- Takes the output of a high-voltage circuit board, up to about 100 kV, to a rod resistor that leaves at right angles.
- Datum: the board's top edge; heights run upward. The stud's axis runs parallel to the board, 2 mm in front of its face.
- It is soldered to a pad that reaches 5 mm down from the edge.
- The resistor's axis is at 18 mm, parallel to the board's face and square to the stud. It ends in an M2.5 stud 4.5 mm long and is screwed in from outside.
- From 3 to 21 mm it stands in a 7 mm blind hole in the housing. Resin must flow all round it.
- Afterwards all is cast in epoxy; sharp edges raise the field.

Brass solders well, taps cleanly and conducts, so the stud is turned from 5 mm brass rod. In the 7 mm hole that leaves 1 mm all round for resin.

It is 26 mm long: 5 mm beside the board and 21 above it. The lower 5 mm is milled flat, 2 mm from the axis, so it lies on the pad with a face 3 mm wide and 5 long. That holds it square while it is soldered and takes the turning force when the resistor is screwed in.

At 18 mm an M2.5 hole runs right through, parallel to the flat. Five millimetres of brass take the resistor's whole 4.5 mm thread, so its shoulder can close on the stud. With the far mouth rounded, 3.7 mm of it grips all round, which is eight turns. Above the hole 1.75 mm of metal remains.

The top edge has a 1 mm radius, since it lies deepest in the housing at full voltage; a chamfer would leave two edges of 135° there. The hole's far mouth, the step above the flat and the foot's lower edge have a radius of 0.3 mm. Left square, the step would keep an edge of 90°, and the mouth one that narrows to 60° at its sides. Only the flat's own edges and the hole's near mouth stay sharp: the edges lie on the pad, in solder, and the resistor's shoulder covers the mouth at the same voltage. All are free of burrs but not polished: epoxy holds poorly on polished brass, and sparks would eat the resin from any gap.

The model, in CadQuery:

```python
"""Output stud. The board's top edge, from which the brief counts heights, is at z = 190; the stud's axis is at x = y = 0 and the board's face at x = -2."""

import cadquery as cq

WELL_END = 76
BOARD_L = 114
BOARD_T = 1.6
BOARD_X = -3.6
BOARD_Z = WELL_END
HV_Z = 208
STUD_D = 5
STUD_FOOT = 5
LINK_THREAD = (2.5, 0.45)
EDGE = 0.3  # radius of the hole's far mouth, the step and the foot's lower edge
TOP_EDGE = 1  # radius

STUD_Z, STUD_TOP, STUD_FLAT = BOARD_Z + BOARD_L - STUD_FOOT, HV_Z + 3, BOARD_X + BOARD_T
STEP_Z = STUD_Z + STUD_FOOT

above_step = (
    cq.Workplane("XY", origin=(0, 0, STEP_Z))
    .circle((STUD_D + 0.02) / 2)  # a hair wider than the stud, so that its round edge meets the stud's side in a clean line
    .extrude(2)
    .faces("<Z")
    .edges()
    .fillet(EDGE)
)

beside_foot = (  # what comes off for the flat, up to the step and its round edge
    cq.Workplane("XY", origin=(STUD_FLAT - STUD_D / 2, 0, STUD_Z - 1))
    .box(STUD_D, STUD_D, STUD_FOOT + 2, centered=(True, True, False))
    .cut(above_step)
)

stud_hole = (
    cq.Workplane("XZ", origin=(0, 0, HV_Z))
    .circle(LINK_THREAD[0] / 2)
    .extrude(STUD_D, both=True)
)

stud = (
    cq.Workplane("XY", origin=(0, 0, STUD_Z))
    .circle(STUD_D / 2)
    .extrude(STUD_TOP - STUD_Z)
    .faces("<Z")
    .edges()
    .fillet(EDGE)
    .faces(">Z")
    .edges()
    .fillet(TOP_EDGE)
    .cut(stud_hole)
    .edges(">Y")  # the hole's far mouth
    .fillet(EDGE)
    .cut(beside_foot)
)

result = stud
```
